On a camshaft that turns at 43 rpm, this cam lowers a tool-change arm by 115 mm between 68 and 148° and raises it between 212 and 292°, both as a modified sine, by guiding a lever's roller in both directions. The lever pivots 158 mm to the left of the shaft and 74 mm below it; its roller, 22 mm in diameter and 12 mm wide, moves from 48.3 to 108.4 mm from the shaft's axis and presses on the groove's flank, which slopes by about 45° where the arm moves fastest, with up to 1,370 N × 305 / 158 / cos 45° = 3.7 kN. From the front bearing's inner ring the cam has 29 mm of the 45 mm shaft with its 14 mm key, the roller lies at 16.5 to 28.5 mm, and a bevel ring of 248 mm bore that brings in up to 240 N m has its back at 1 mm, on a 0.5 mm shim; a 90 mm bearing cap reaches to 2 mm in front of the hub, the room ends at 152 mm radius and 20 mm in front of the hub, or 12 mm within 70 mm of the axis, all runs in oil, and 400 are made a year.

The arm has to be pushed down as surely as it is lifted, so the roller runs in a closed groove and no spring is needed. I turn the blank from nitriding steel, mill the groove and nitride it: the flanks get hard, and warp less than in a quench.

The groove is 22.1 mm wide, which gives the roller 0.05 mm a side, and 13.5 mm deep, which leaves 1 mm under it. It comes as near as 37.3 mm to the axis, with 11 mm of steel outside the keyway, and as far as 119.5 mm. A body of 248 mm diameter leaves a 4.5 mm wall there and is also the bevel ring's seat.

A flange of 147 mm radius carries the ring by eight M8 screws. It stands forward of the hub, but is open inside 114 mm radius, so the bearing cap has room. A recess 7 mm deep takes 2.0 kg off the front and leaves an 8.5 mm web under the groove. Its corners and the groove's have 0.5 mm radii, since sharp ones would start cracks in the hard skin.

The part in build123d (millimetres):

```python
"""Face cam. The shaft's axis is y, toward the rear, and z is up; the front bearing's inner ring ends at y = -83."""

import math
from build123d import *

def sin(angle):
    return math.sin(math.radians(angle))


def cos(angle):
    return math.cos(math.radians(angle))


LIFT = 115
RELIEF_W = 2.5
UNDERCUT_R = 0.5  # depth and corners of the groove, RELIEF_W wide, before the bevel ring's shoulder
ROOT_R = 0.5  # other inside corners of hardened pieces
CAM_SEAT_D = 45
CAM_RECESS = (34, 68, 22)
CAM_KEYWAY = (14, CAM_SEAT_D / 2 + 3.8)
TRACK_PLAY = 0.05  # a side, of a roller in its groove
LIFT_LAW = [(68, 148, LIFT), (212, 292, -LIFT)]
FACE_CAM_R, FACE_CAM_Y, FACE_CAM_HUB, GROOVE_DEPTH, FACE_ROLLER_D = 124, -54, -83, 13.5, 22
FACE_CAM_RECESS = (CAM_RECESS[0], FACE_CAM_R - 10, 7)
LEVER_XZ = (-158, -74)
LEVER_L = 305
LEVER_ROLLER = (158, 12)
COLLAR_Z = -47.5
RING_BACK, RING_SCREW_R, RING_FLANGE_R = -82, 137, 147
RING_SHIM = (2 * FACE_CAM_R + 1, 2 * RING_FLANGE_R, 0.5)  # picked to set the bevel teeth's backlash, once the camshaft is set endways in its bearings
RING_SEAT_Y = RING_BACK - RING_SHIM[2]
FACE_CAM_SPIGOT = (2 * FACE_CAM_R - 0.04, RING_SEAT_Y)  # diameter and shoulder of the bevel ring's seat
RING_FLANGE_T = 9.5
RIGHT = (1, 0, 0)
BACK = (0, 1, 0)
FRONT = (0, -1, 0)
UP = (0, 0, 1)
HIGH = (Align.CENTER, Align.CENTER, Align.MAX)
CUT = Mode.SUBTRACT


def at(x, y, z, way=UP):
    """A place whose z axis points along way."""
    return Location(Plane((x, y, z), x_dir=UP if abs(way[0]) == 1 else RIGHT, z_dir=way))


def circle_of(radius, count, start=0, z=0):
    return [Rot(0, 0, start + 360 * k / count) * Pos(radius, 0, z) for k in range(count)]


def within(frames, places):
    frames, places = [p if isinstance(p, list) else [p] for p in (frames, places)]
    return [frame * place for frame in frames for place in places]


def raised(places, height):
    return within(places, Pos(0, 0, height))


def cam_travel(law, angle):
    """Travel at a cam angle; each move is a modified sine."""
    turns, angle = divmod(angle, 360)
    total = 0
    for start, end, travel in law:
        t = min(max((angle - start) / (end - start), 0), 1)
        wave = 2 - 9 / 4 * sin(60 + 240 * t) if 1 / 8 < t < 7 / 8 else 4 * (t > 0.5) - sin(720 * t) / 4
        total += travel * (turns + (math.pi * t + wave) / (4 + math.pi))
    return total


def lever_angle(drop):
    return math.degrees(math.asin((COLLAR_Z - drop - LEVER_XZ[1]) / LEVER_L))


HERE = Pos(0, 0, 0)
RING_TAPS = within(at(0, RING_BACK, 0, FRONT), circle_of(RING_SCREW_R, 8))
RING_SCREWS = raised(RING_TAPS, RING_SHIM[2] + RING_FLANGE_T)


def rounded(outline):
    """A polygon; a corner with a third number is rounded to that radius."""
    with BuildSketch(mode=Mode.PRIVATE) as section:
        Polygon(*[corner[:2] for corner in outline], align=None)
        for u, v, radius in (corner for corner in outline if len(corner) == 3):
            fillet(section.vertices().sort_by_distance((u, v, 0))[0], radius)
    return section.sketch


def turned(outline, axis=Axis.Z, mode=Mode.ADD):
    """Revolves an outline of (radius, height)."""
    revolve((Plane.XZ if axis == Axis.Z else Plane.XY) * rounded(outline), axis, mode=mode)


def undercut(d, shoulder, hand, axis=Axis.Z):
    """The round-cornered groove of a journal that lies above (1) or below (-1) its shoulder."""
    floor, end = d / 2 - UNDERCUT_R, shoulder + hand * RELIEF_W
    turned([(d / 2 + 1, shoulder), (floor, shoulder, UNDERCUT_R), (floor, end, UNDERCUT_R), (d / 2 + 1, end)], axis, CUT)


def roots(part, axis, height):
    """The hollow edges that lie at a height along an axis."""
    level = part.edges().filter_by(lambda edge: all(abs((edge @ share).dot(axis.direction) - height) < 0.001 for share in (0, 0.3, 1)))
    return [edge for edge in inside_corners(part) if edge in level]


def hub_keyway(width, top):
    """The outline of a DIN 6885 keyway toward +x, with rounded roots."""
    return [(0, -width / 2), (top, -width / 2, ROOT_R), (top, width / 2, ROOT_R), (0, width / 2)]


def facing(y):
    """A sketch plane seen from the front, with coordinates x and z."""
    return Plane.XZ.offset(-y)


def prism(plane, outline, length, mode=Mode.ADD, corner=0):
    extrude(plane * rounded([(*point, corner) for point in outline] if corner else outline), length, dir=plane.z_dir, mode=mode)


def bore(places, d, depth):
    with Locations(*within(HERE, places)):
        Cylinder(d / 2, depth, align=HIGH, mode=CUT)


def lead_in(places, d, size=0.5):
    with Locations(*within(HERE, places)):
        Cone(d / 2, d / 2 + size, size, align=HIGH, mode=CUT)


def sharp_edges(part, angle, hollow, among=None):
    """The hollow or the proud edges of a piece, at which its surface turns by more than an angle."""
    normals, chosen = {}, set(among or part.edges())
    for face in part.faces():
        for edge in (edge for edge in face.edges() if edge in chosen):
            normals.setdefault(edge, []).append(face.normal_at(edge @ 0.5))
    return ShapeList(edge for edge, (first, *second) in normals.items() if second and first.dot(second[0]) < cos(angle) and part.is_inside(edge @ 0.5 + (first - second[0]) * 0.1) == hollow)


def inside_corners(part):
    return sharp_edges(part, 20, hollow=True)


def cam_seat(front, back):
    """Bore and keyway along y."""
    bore(at(0, back, 0, BACK), CAM_SEAT_D, back - front)
    lead_in([at(0, front, 0, FRONT), at(0, back, 0, BACK)], CAM_SEAT_D)
    prism(facing(back), hub_keyway(*CAM_KEYWAY), back - front, CUT)


def recess(y, hand, hub, rim, depth):
    """A ring that is milled into a cam's face."""
    turned([(hub, y), (hub, y - hand * depth), (rim, y - hand * depth), (rim, y)], Axis.Y, CUT)


def lift_groove(offset):
    """Points (x, z) of one flank of the face cam's groove."""
    def centre(angle):
        roller = Vector(*LEVER_XZ) + Vector(*LEVER_ROLLER).rotate(Axis.Z, lever_angle(cam_travel(LIFT_LAW, angle)))
        return roller.rotate(Axis.Z, angle)
    points = []
    for angle in range(0, 360, 3):
        way = (centre(angle + 0.01) - centre(angle - 0.01)).normalized()
        points.append(centre(angle) + Vector(way.Y, -way.X) * offset)
    return points


def face_cam_blank():
    rim, back, spigot_r = FACE_CAM_RECESS[1], RING_SEAT_Y - RING_FLANGE_T, FACE_CAM_SPIGOT[0] / 2
    with BuildPart() as blank:
        turned([(0, FACE_CAM_Y), (FACE_CAM_R - 1, FACE_CAM_Y), (spigot_r, FACE_CAM_Y - 1), (spigot_r, RING_SEAT_Y), (RING_FLANGE_R, RING_SEAT_Y),
                (RING_FLANGE_R, back + 1), (RING_FLANGE_R - 1, back), (rim + 1, back), (rim, back + 1), (rim, FACE_CAM_HUB), (0, FACE_CAM_HUB)], Axis.Y)
        undercut(*FACE_CAM_SPIGOT, 1, Axis.Y)
        cam_seat(FACE_CAM_HUB, FACE_CAM_Y)
    return blank.part


with BuildPart() as cam:
    add(face_cam_blank())
    recess(FACE_CAM_HUB, -1, *FACE_CAM_RECESS)
    fillet(roots(cam.part, Axis.Y, FACE_CAM_HUB + FACE_CAM_RECESS[2]), ROOT_R)
    with BuildSketch(facing(FACE_CAM_Y)):
        for hand, mode in ((1, Mode.ADD), (-1, CUT)):
            with BuildLine():
                Spline(*lift_groove(hand * (FACE_ROLLER_D / 2 + TRACK_PLAY)), periodic=True)
            make_face(mode=mode)
    extrude(amount=GROOVE_DEPTH, dir=FRONT, mode=CUT)
    fillet(roots(cam.part, Axis.Y, FACE_CAM_Y - GROOVE_DEPTH), ROOT_R)
    bore(RING_SCREWS, 9, RING_FLANGE_T)

result = cam.part
```
